Design the one-way seal that traps air at the end of an air cylinder's stroke. It floats in a groove 35 mm across and 5 wide, between flanks with a 27 mm bore. A 25 mm anodised sleeve runs into it at up to 1 m/s, led by a nose that starts at 22 mm. While the sleeve goes in, the seal must hold back air that may reach 2.5 MPa; when the stroke reverses, air at up to 1 MPa must get past it freely, with the sleeve still inside. It has to fold into its groove without tools that cut it, and we need 40,000 a year.

The seal has to be tough at the lip and still fold, so it is injection-moulded in urethane. Outside it is 34 across and 4.4 high, which leaves 0.5 of float at the rim and 0.6 between the flanks.

Its lip is 24.1 across when free: wider than the sleeve's 22 mm nose, so it is found without being caught, and 0.9 tighter than the sleeve. Trapped air presses the flat back onto one flank and the lip onto the sleeve.

Returning air lifts the back off and pushes the rim against the other flank. Eight notches in the rim, each 3.5 wide and 1 deep, keep a way open there. The gate sits on the rim, which seals nothing.

The model, in build123d:

```python
"""Cushion seal. A check valve: cushion air shuts its flat back on the groove's flank; incoming air lifts it off, and passes round it and through the notches in its rim."""

from build123d import *

CUSHION_GROOVE_D = 35
SLEEVE_D = 25
LIP = 1
LIP_RELIEF = 0.3
CUSHION_SEAL_D, CUSHION_SEAL, CUSHION_RIM, CUSHION_WEB = CUSHION_GROOVE_D - 1, 3.6, 2, 1.6
CUSHION_HIGH, CUSHION_PRELOAD = 4.4, 0.45
NOTCHES, NOTCH_WIDE, NOTCH = 8, 3.5, 1  # pass the incoming air

edge, outer = SLEEVE_D / 2 - CUSHION_PRELOAD, CUSHION_SEAL_D / 2
heel = SLEEVE_D / 2 + LIP_RELIEF
with BuildPart() as seal:
    with BuildSketch(Plane.XZ):
        Polygon((heel, 0), (outer, 0), (outer - LIP_RELIEF / 2, CUSHION_HIGH), (outer - CUSHION_RIM, CUSHION_HIGH), (outer - CUSHION_RIM - LIP_RELIEF, CUSHION_WEB),
                (heel + LIP, CUSHION_WEB), (edge + LIP, CUSHION_SEAL), (edge, CUSHION_SEAL), align=None)
    revolve(axis=Axis.Z)
    with BuildSketch(Plane.XY.offset(CUSHION_HIGH)):
        with PolarLocations(outer - CUSHION_RIM / 2, NOTCHES):
            Rectangle(CUSHION_RIM + LIP, NOTCH_WIDE)
    extrude(amount=-NOTCH, mode=Mode.SUBTRACT)

result = seal.part
```
